Design the shaft of a heavily loaded pivot in a robot's arm. The eye of a lever swings between the two ears of a link. Distances are from the pivot's mid-plane and hold for both sides.

- Taper roller bearings, bore 30 mm, sit in the eye from 39 to 56 mm. Each inner ring is pushed inward to set the preload.
- The ears reach from 70 to 82 mm. In each sits a steel cap with a 30 mm bore, which holds the shaft's end, presses on the inner ring, and has its floor at 79 mm.
- A shim of about 1 mm goes between floor and shaft, and an M10 screw through the cap clamps all three.
- The link pulls and pushes with up to 11.5 kN, reversing at each stroke.
- Quantity: 240 a year.

Both inner rings must slide inward while the preload is set, so the shaft has no shoulder. It is a plain 30 mm cylinder, turned from bar on the tailstock.

Each bearing passes on 5.75 kN. From the bearing's middle at 47.5 mm to the ear's at 76 mm is 28.5 mm, so the shaft bends with 164 N m. On 30 mm that is 62 MPa. The load reverses at every stroke, and quenched and tempered 42CrMo4 leaves ample room against fatigue.

The cap's floor at 79 mm less a 1 mm shim puts the shaft's end at 78 mm, so it is 156 mm long. A thicker or thinner shim then sets the preload, and the screw still clamps solid. The M10 threads are 22.5 mm deep, and 1 mm chamfers lead the ends into rings and caps.

CAD program (build123d, mm):

```python
"""Link shaft."""

from math import dist, radians, tan
from typing import NamedTuple
from build123d import *

FORK_BOSS = 82
LINK_PIVOT = (30, 55, 17, 39, 40, 7)
CAP_FLOOR = 3
SHIM = 1
PITCH = {3: 0.5, 4: 0.7, 5: 0.8, 6: 1, 8: 1.25, 10: 1.5, 12: 1.75, 16: 2}
UP = (0, 0, 1)
DOWN = (0, 0, -1)


class Holes(NamedTuple):
    """Like holes: their mouths, the way that these face, diameter and depth."""

    at: list
    out: tuple
    d: float
    depth: float
    kind: str = "drill"  # drill, tap, ream, spot (a spot face), or seat: flat-bottomed, with a lead-in
    blind: bool = False
    sink: float = 0  # depth of a counterbore
    head: float = 0  # its diameter
    fine: float = 0  # a thread's pitch, if it is not coarse
    jig: bool = False  # a jig's drill has a point of 118 degrees, not 140, and its reamer goes right down

    @property
    def pitch(self):
        return self.fine or PITCH[self.d]

    def places(self, lift=0):
        return [Plane(Vector(p) + Vector(self.out) * (lift - self.sink), z_dir=self.out).location for p in self.at]


def tapped(at, out, m, depth, blind=True):
    return Holes(at, out, m, depth, "tap", blind)


def tap_drill(m, pitch=0):
    return round(m - (pitch or PITCH[m]) + 0.01, 1)


def chamfered(profile):
    """The corners of a turned profile (radius, z), where a third number breaks the corner by so much."""
    points = []
    for k, p in enumerate(profile):
        ends = (profile[k - 1], profile[(k + 1) % len(profile)]) if len(p) > 2 else ()
        points += [tuple(u + (v - u) * p[2] / dist(p[:2], q[:2]) for u, v in zip(p[:2], q)) for q in ends] or [p]
    return points


def spun(profile):
    return Solid.revolve(Face(Wire.make_polygon([(r, 0, z) for r, z in chamfered(profile)])), 360, Axis.Z)


def turn(profile, mode=Mode.ADD):
    """Revolves a profile (radius, z) about Z."""
    revolve(Face(Wire.make_polygon([(r, 0, z) for r, z in chamfered(profile)])), Axis.Z, mode=mode)


def drill(*sets):
    """Cuts sets of holes; a blind one runs on past its thread or reamed length, and ends in the drill's point."""
    for h in sets:
        r, mouth = h.d / 2, [(h.head / 2, 0), (h.head / 2, -h.sink), (h.d / 2, -h.sink)] if h.sink else [(h.d / 2, 0)]
        if h.kind == "seat":
            mouth = [(r + 0.8, 0), (r, -0.8)]
        floor = [(0, -h.depth)]
        if h.blind:
            core, end = (tap_drill(h.d, h.pitch) / 2, h.depth + 3 * h.pitch) if h.kind == "tap" else (r - 0.1 * (not h.jig), h.depth + 1.5)
            floor = [(core, -h.depth), (core, -end), (0, -end - core * tan(radians(31 if h.jig else 20)))]
        cutter = spun([(0, 1), (mouth[0][0], 1), *mouth, (r, -h.depth), *floor])
        add([cutter.moved(place) for place in h.places(h.sink)], mode=Mode.SUBTRACT)


def turned(profile, *holes):
    with BuildPart() as piece:
        turn(profile)
        drill(*holes)
    return piece.part


def pivot_shaft(pivot, half):
    return [(0, -half), (pivot[0] / 2, -half, 1), (pivot[0] / 2, half, 1), (0, half)]


def shaft_ends(z0, z1, m0, m1):
    return [tapped([(0, 0, z0)], DOWN, m0, 2.25 * m0), tapped([(0, 0, z1)], UP, m1, 2.25 * m1)]


LINK_HALF = FORK_BOSS - CAP_FLOOR - SHIM
LINK_SHAFT, LINK_SHAFT_HOLES = pivot_shaft(LINK_PIVOT, LINK_HALF), shaft_ends(-LINK_HALF, LINK_HALF, 10, 10)


def lift(z):
    return Pos(0, 0, z)


result = turned(LINK_SHAFT, *LINK_SHAFT_HOLES)
```
